A power module's case, 20.8 mm wide at its feet, with its rim at 24.6 mm above the feet, 20.2 mm wide there and starting at x = -34.1, and an opening 16.4 mm wide from x = -31.2 to 23.7, needs a cover that also holds three M5 nuts (8 mm across flats, 4.7 mm high) at x = -25, -5 and 15 against 4 N m. Copper straps, 10 x 1 mm, rise through it at y = -7, -7 and +7 and are later folded over the nuts, with undersides at 29.2 mm; each has a knee at 16.5 mm, reaching inward from the leg, where the cover must take a 50 N upward pull. Screws reach down to 20.2 mm, the surface path between straps must be 12 mm, and at the control end, free beyond x = 27, a 1.1 mm rib at y = 0 starts at x = 24.6 and plug keys come at y = ±6.4; 200,000 a year.

Straps 10 mm apart need more surface than a flat cover gives. Two grooves, 4 mm wide and 2 mm deep, bring the path to 14 mm.

The lid is injection moulded in PBT-GF30 V0, 3.75 mm thick from rim to top and mostly cored to 1.75 mm walls. A bar 4.7 mm wide at the control end and the 5.6 mm wide webs beside the nut bosses stay 3.75 mm thick; they set the cooling time and can sink. Its top is at 28.5 mm, which leaves 0.15 mm for glue at the rim.

- **Nuts:** pockets 8.25 mm across flats and 4.1 mm deep put the nut's top at 29.1 mm, 0.1 mm under the strap. The clamp then holds metal only. Closed wells reach 19.0 mm, below the screw's tip.
- **Torque:** three lips, 2 mm deep with 0.15 mm play, bear on the case's walls. Over 38 mm, 4 N m is 105 N.
- **Pull:** two ribs per strap reach the knee at 16.5 mm. Chamfers lead the strap in.
- **Slots:** 10.4 x 1.4 mm, with a lead-in below.
- **Control end:** one notch clears the rib and two V-notches key the plugs.

CAD program (FreeCAD, mm):

```python
"""Lid; z = 0 is the underside of its rim, 24.75 mm above the case's feet."""

import math

import FreeCAD as App
import Part
from FreeCAD import Vector

DRAFT = 0.75
CORNER_R = 0.5
PROUD = 0.25  # the cooling face stands so far below the feet
SEAM_H = 24.6
BAY_X = (25.4, 33.1)
BAY_WALL = 1.7
RIB_X = 24.6
RIB_T = 1.1
LEDGE = 1
SEAL_T = 0.8
LID_X, LID_W, LID_H, LID_EDGE = (-34.2, 26.5), 20.3, 28.5, 0.3
GROOVE_XS, GROOVE_W, GROOVE_DEPTH = (-15, 5), 4, 2
KEY_Y, KEY_DEPTH = 6.4, 1  # notches that key the plugs
LID_WALL, LIP_H, LIP_PLAY, BOSS_D, SLOT_PLAY, LEAD_IN = 1.75, 2, 0.15, 12, 0.2, 0.7
POCKET_AF, POCKET_DEPTH, WELL_D, WELL_DEPTH = 8.25, 4.1, 5.6, 9.5  # the nut stands proud and seats the strap's head
KEEPER_PITCH, KEEPER_L, KEEPER_DEPTH = 4, 3, 12  # two ribs bear on each strap's knee and take an upward pull off the solder
LID_GLUE = 0.15  # the lid lands on the three knees, and its glue line takes up the scatter of heights
TERMINALS = ((-25, 0), (-5, 0), (15, 180))
STRAP_W = 10
STRAP_T = 1
STRAP_R = 1
LEG_Y = 7
TAB_X = 30
BASE_W = 19
CERAMIC_T, FOIL_T = 0.63, 0.3
SLOPE = math.tan(math.radians(DRAFT))
CERAMIC_Z = FOIL_T + CERAMIC_T
REBATE = CERAMIC_Z + SEAL_T - PROUD
MOUTH_X = BAY_X[0] - BAY_WALL
MOUTH_W = BASE_W - 2 * LEDGE - 2 * (SEAM_H - REBATE) * SLOPE
LID_T = LID_H - SEAM_H - LID_GLUE
AT_TERMINALS = [App.Placement(Vector(x, 0, 0), App.Rotation(Vector(0, 0, 1), turn)) for x, turn in TERMINALS]


def at_terminals(shape):
    """Copies of a shape, one at each terminal."""
    return [shape.transformed(at.toMatrix()) for at in AT_TERMINALS]


def span(x0, x1, width):
    """The corners of a rectangle from x0 to x1, centred across."""
    y = width / 2
    return [Vector(x0, -y, 0), Vector(x1, -y, 0), Vector(x1, y, 0), Vector(x0, y, 0)]


def regular_polygon(radius, sides):
    """The corners of a regular polygon, the first on +x."""
    angles = [2 * math.pi * i / sides for i in range(sides)]
    return [Vector(radius * math.cos(a), radius * math.sin(a), 0) for a in angles]


def extrude_down(corners, top, depth):
    """Runs a convex polygon down from the height top, with draft."""
    inset = depth * SLOPE
    upper, lower = [], []
    for i, corner in enumerate(corners):
        before = (corner - corners[i - 1]).normalize()
        after = (corners[(i + 1) % len(corners)] - corner).normalize()
        inward = (after - before) * (inset / before.cross(after).Length)
        upper.append(corner + Vector(0, 0, top))
        lower.append(corner + inward + Vector(0, 0, top - depth))
    wires = [Part.makePolygon(points + points[:1]) for points in (upper, lower)]
    return Part.makeLoft(wires, True, True)


def round_down(d, top, depth):
    """Runs a circle down from the height top, with draft."""
    return Part.makeCone(d / 2, d / 2 - depth * SLOPE, depth, Vector(0, 0, top), Vector(0, 0, -1))


def lid_plan(z):
    """The lid's outline at the height z, with draft."""
    x0, x1 = LID_X[0] + CORNER_R, LID_X[1] - CORNER_R
    y = LID_W / 2 - CORNER_R
    radius = CORNER_R - z * SLOPE
    centres = ((x1, y), (x0, y), (x0, -y), (x1, -y))
    arcs = [
        Part.makeCircle(radius, Vector(cx, cy, z), Vector(0, 0, 1), 90 * i, 90 * (i + 1))
        for i, (cx, cy) in enumerate(centres)
    ]
    edges = []
    for arc, following in zip(arcs, arcs[1:] + arcs[:1]):
        edges += [arc, Part.makeLine(arc.Vertexes[-1].Point, following.Vertexes[0].Point)]
    return Part.Wire(edges)


def lid_coring():
    """The hollows under the lid's three platforms, round the nut bosses, and the straps' slots."""
    starts = [LID_X[0], *[x + GROOVE_W / 2 for x in GROOVE_XS]]
    ends = [*[x - GROOVE_W / 2 for x in GROOVE_XS], MOUTH_X - LIP_PLAY]
    side = STRAP_T / 2 + SLOT_PLAY
    height = LID_T - LID_WALL
    width = LID_W - 2 * LID_WALL
    hollows = [
        Part.makeBox(x1 - x0 - 2 * LID_WALL, width, height, Vector(x0 + LID_WALL, -width / 2, 0))
        for x0, x1 in zip(starts, ends)
    ]
    solid = at_terminals(Part.makeCylinder(BOSS_D / 2, height))
    solid.append(Part.makeBox(LID_X[1] - LID_X[0], WELL_D, height, Vector(LID_X[0], -WELL_D / 2, 0)))
    coring = hollows[0].multiFuse(hollows[1:]).cut(solid)

    profile = [(-side - LEAD_IN, 0), (side, 0), (side, LID_WALL), (-side, LID_WALL), (-side, LEAD_IN)]
    reach = STRAP_W / 2 + SLOT_PLAY
    points = [Vector(-reach, y - LEG_Y, z + height) for y, z in profile]
    slot = Part.Face(Part.makePolygon(points + points[:1])).extrude(Vector(2 * reach, 0, 0))
    return coring.multiFuse(at_terminals(slot)).removeSplitter()


def keeper():
    """A rib that hangs from the lid beside a strap; its chamfers lead the strap's tip in, clear the bend at the leg and leave the knee's inner end free to flex."""
    outer = LEG_Y - STRAP_T / 2 - SLOT_PLAY
    rib = extrude_down(span(-LID_WALL / 2, LID_WALL / 2, KEEPER_L), LID_T - LID_WALL, KEEPER_DEPTH - LID_WALL)
    rib.translate(Vector(0, KEEPER_L / 2 - outer, 0))
    chamfers = []
    for y in (-outer, KEEPER_L - outer):
        points = [Vector(-LID_WALL, y + p.x, LID_T - KEEPER_DEPTH + p.y) for p in regular_polygon(STRAP_R, 4)]
        chamfers.append(Part.Face(Part.makePolygon(points + points[:1])).extrude(Vector(2 * LID_WALL, 0, 0)))
    return rib.cut(chamfers)


def make_lid():
    lid = Part.makeLoft([lid_plan(0), lid_plan(LID_T)], True, True)
    lid = lid.makeFillet(LID_EDGE, [e for e in lid.Edges if e.CenterOfMass.z > LID_T - 0.01])
    # Creepage grooves
    cuts = [extrude_down(span(x - GROOVE_W / 2, x + GROOVE_W / 2, 2 * LID_W), LID_T, GROOVE_DEPTH) for x in GROOVE_XS]
    # Notches for the rib and for the plugs' keys
    cuts.append(extrude_down(span(RIB_X - 2 * SLOT_PLAY, TAB_X, RIB_T + 2 * SLOT_PLAY), LID_T, LID_T))
    notch = extrude_down(regular_polygon(KEY_DEPTH, 4), LID_T, LID_T)
    cuts += [notch.translated(Vector(LID_X[1], y, 0)) for y in (-KEY_Y, KEY_Y)]
    lid = lid.cut(cuts).cut(lid_coring())
    # Lips that pass the screws' torque to the housing
    added = [
        extrude_down(span(x - LID_WALL / 2, x + LID_WALL / 2, MOUTH_W - 2 * LIP_PLAY), 0, LIP_H)
        for x in (*GROOVE_XS, MOUTH_X - LIP_PLAY - LID_WALL / 2)
    ]
    # Bosses with a pocket for the nut and a closed well for the screw's tip
    for d, depth in ((BOSS_D, POCKET_DEPTH), (WELL_D + 2 * LID_WALL, WELL_DEPTH)):
        added += at_terminals(round_down(d, 0, depth + LID_WALL - LID_T))
    rib = keeper()
    for x in (-KEEPER_PITCH / 2, KEEPER_PITCH / 2):
        added += at_terminals(rib.translated(Vector(x, 0, 0)))
    lid = lid.multiFuse(added).removeSplitter()
    pocket = extrude_down(regular_polygon(POCKET_AF / 2 / math.cos(math.pi / 6), 6), LID_T, POCKET_DEPTH)
    lid = lid.cut(at_terminals(pocket))
    lid = lid.cut(at_terminals(round_down(WELL_D, LID_T, WELL_DEPTH)))
    return lid.removeSplitter()


result = make_lid()
Part.show(result)
```
